Two people lift a small boat by a bar in each side, 240 N per bar with shocks on top, often with wet hands. The bar spans a recess whose end walls stand 302 mm apart on the bar's axis and each lean outward by 4° toward the top; each wall has a 6.6 mm hole on the axis, square to its face, and is 9.3 mm thick there with its backing plate. A soft sleeve goes over the bar and may be 24 mm across at most. The boats are built at 100 a year, so 200 bars are needed.

A straight bar between two walls needs only stock material, two cuts and two threads. I take 16 mm round 6061-T6, which leaves 4 mm of soft sleeve all round within the 24 mm allowed.

Taken as simply supported, with the load in the middle, the bar sees 240 x 302/4 = 18,100 N mm. Its section modulus is 402 mm³, so the stress is 45 MPa. The alloy yields at about 240 MPa, which leaves a factor of five for jerks.

The ends are sawn at 4° so that they bear flat on the leaning walls. A square end would touch on one edge and bend the bolt.

Each end has an M6 thread 14 mm deep, square to the sawn face and so in line with the wall's hole. The M6 x 20 bolt fills about 11 mm of it, almost two diameters in aluminium. The bar is painted, with the threads masked.

The model, in CadQuery:

```python
"""Handle bar."""

import math
import cadquery as cq

POCKET_L = 300
POCKET_H = 72
POCKET_DRAFT = 4
LINER_T = 2.3
HANDLE_DROP = 24
HANDLE_D = 16
SIDES = (-1, 1)  # the bar's two ends
PITCH = {3: 0.5, 4: 0.7, 5: 0.8, 6: 1.0, 8: 1.25}


def tan(degrees):
    return math.tan(math.radians(degrees))


def cos(degrees):
    return math.cos(math.radians(degrees))


def tapped(body, plane, size, depth):
    """Cut the room of a blind thread, with the tap drill's run-out."""
    return body.copyWorkplane(cq.Workplane(plane)).cboreHole(
        size - PITCH[size], size, depth, depth + 3 * PITCH[size]
    )


HANDLE_HALF = POCKET_L / 2 + (POCKET_H - HANDLE_DROP) * tan(POCKET_DRAFT) - LINER_T / cos(POCKET_DRAFT)

# the bar's ends lean with the pocket's drafted walls
top = HANDLE_HALF + HANDLE_D * tan(POCKET_DRAFT)
bottom = HANDLE_HALF - HANDLE_D * tan(POCKET_DRAFT)
envelope = (
    cq.Workplane("XZ")
    .polyline([(-bottom, -HANDLE_D), (bottom, -HANDLE_D), (top, HANDLE_D), (-top, HANDLE_D)])
    .close()
    .extrude(HANDLE_D, both=True)
)

bar = cq.Workplane("YZ").circle(HANDLE_D / 2).extrude(HANDLE_HALF + 2, both=True).intersect(envelope)
for s in SIDES:
    end = cq.Plane(origin=(s * HANDLE_HALF, 0, 0), xDir=(0, 1, 0), normal=(s, 0, -tan(POCKET_DRAFT)))
    bar = tapped(bar, end, 6, 14)

result = bar
```
